The control box on a welding positioner is a bent steel channel, 380 mm wide and 170 mm deep, with 9.5 mm outside radii at its two back corners. This piece closes its lower end and is welded on. Two rubber cords enter here through M20 x 1.5 glands. The 14 mm supply cord comes up 75 mm from the middle toward the table and 120 mm from the back. The 10 mm foot-switch cord is on the middle line, 108 mm from the back. Grinding dust must stay out, and people handle the cords from below. Each machine has one, so 40 a year.

A flat plate the size of the channel's outline closes the end with a weld along the channel's three sides. It is 380 × 170 mm, and its back corners follow the channel's 9.5 mm radius so that no lip stands out.

I use 4.76 mm mild steel. That gives just over three turns of the M20 x 1.5 thread, so the glands screw directly into the floor and no locknuts are needed inside the box.

The two holes stand 76 mm apart, enough for a spanner on either gland. The outline is laser-cut, the holes are tapped, and the lower outside edge is broken by 0.4 mm where hands reach under the box.

The model, in FreeCAD:

```python
"""Cabinet floor."""

import FreeCAD as App
import Part
from FreeCAD import Vector

P5 = 4.76
EDGE_BREAK = 0.4  # on the cut edges that a hand meets
CABINET_W = 380
CABINET_D = 170

LOW_GLANDS = [(-75, 120), (0, 108)]

floor = Part.makeBox(CABINET_W, CABINET_D, P5, Vector(-CABINET_W / 2, 0, 0))

# Round the two upright edges at y = 0
corners = [
    e for e in floor.Edges
    if abs(e.CenterOfMass.y) < 1e-4 and abs(e.CenterOfMass.z - P5 / 2) < 1e-4
]
floor = floor.makeFillet(2 * P5, corners)

# Chamfer the outline of the lowest face
outside = [e for e in floor.Edges if abs(e.CenterOfMass.z) < 1e-4]
floor = floor.makeChamfer(EDGE_BREAK, outside)

for x, y in LOW_GLANDS:
    floor = floor.cut(Part.makeCylinder(10, P5 + 2, Vector(x, y, -1)))  # M20 x 1.5

result = floor
Part.show(result)
```
